First gear on the motor of a toy's foot drive. Heights are from the motor's face.

- Shaft: 2 mm, knurled, ends at 9.5 mm. The motor's nose around it is 1.7 mm high.
- It drives a plastic gear of 36 teeth, module 0.5, 20° pressure angle, profile shift −0.45. That gear's teeth lie between 2.2 and 3.8 mm, and its axis is 11.25 mm away.
- The reduction must be 4 to 1.
- A bore surrounds the shaft on the side away from that gear, and all round further up. It narrows from 6.25 mm at the face to 6.0 mm at 10.3 mm.
- 9,000 rpm, 0.6 mN·m running and 1 mN·m at the current limit, with frequent reversals. It must not slip on the shaft.
- Greased, indoors, and quiet enough for a living room.
- 400,000 a year.

Four to one against 36 teeth gives 9 teeth, and so few would be undercut at the root. A profile shift of +0.45 cures nearly all of that and matches the wheel's −0.45, so the centre distance stays at 11.25 mm.

The shift makes the tips sharp: at full height they would be 0.03 mm wide. I cut them back to 5.7 mm across, where they are about 0.26 mm wide and clear the surrounding bore.

The tooth force is only 1 / 2.25 = 0.44 N, so moulded acetal is strong enough. It also runs more quietly than brass and needs no cutting. The bore is 1.95 mm, a press fit on the knurled shaft, with 0.9 mm of wall left under the teeth. The wheel needs only 1.6 mm of width, but the pinion is 4.5 mm long for its grip on the shaft. It starts 0.5 mm above the motor's nose.

CAD program (FreeCAD, mm):

```python
"""Motor pinion. The motor's face lies at Z = 7.1, and its shaft points up."""

import math
import FreeCAD as App
import Part
from FreeCAD import Vector


def turn(point, angle):
    """A point of the plane, turned about the origin."""
    return App.Rotation(Vector(0, 0, 1), angle).multVec(Vector(*point, 0))


MODULE, BACKLASH = 0.5, 0.1
STAGES = [(9, 36, 0.45), (9, 36, 0.45), (11, 33, 0.35)]  # teeth of pinion and wheel, profile shift: 48 to 1
AXLE_D, PRESS = 2, 0.05  # every pressed seat is knurled as well
PINION_Z = (9.3, 13.8)


def rod(at, z0, z1, d):
    return Part.makeCylinder(d / 2, abs(z1 - z0), Vector(*at[:2], min(z0, z1)))


def teeth(count, shift, z0, z1):
    """A spur gear with 20 degree involute teeth, the first of them along X; a pinion's tips are cut back."""
    pitch, pressure = MODULE * count / 2, math.radians(20)
    base, root, tip = pitch * math.cos(pressure), pitch + MODULE * (shift - 1.25), pitch + MODULE * (1 + shift - 0.25 * (shift > 0))
    thick = (MODULE * (math.pi / 2 + 2 * shift * math.tan(pressure)) - BACKLASH / 2) / (2 * pitch)

    def flank(r):
        roll = math.acos(min(base / r, 1))
        return math.degrees(thick + math.tan(pressure) - pressure - math.tan(roll) + roll)

    low = max(base, root)
    radii = [low + (tip - low) * share for share in (0, 0.4, 1)]
    edges = []
    for k in range(count):
        middle = 360 * k / count
        up, down = ([turn((r, 0), middle + side * flank(r)) for r in radii] for side in (-1, 1))
        gap = [turn((root, 0), middle + a) for a in (flank(low), 360 / count - flank(low))]
        edges += [Part.Arc(*up).toShape(), Part.makeLine(up[2], down[2]), Part.Arc(*down[::-1]).toShape()]
        if low > root:
            edges.append(Part.makeLine(down[0], gap[0]))
        edges.append(Part.makeLine(*gap))
        if low > root:
            edges.append(Part.makeLine(gap[1], turn((low, 0), middle + 360 / count - flank(low))))
    face = Part.Face(Part.Wire(edges))
    return face.translated(Vector(0, 0, z0)).extrude(Vector(0, 0, z1 - z0))


pinion = teeth(STAGES[0][0], STAGES[0][2], *PINION_Z)
pinion = pinion.cut(rod((0, 0), *PINION_Z, AXLE_D - PRESS))

result = pinion
Part.show(result)
```
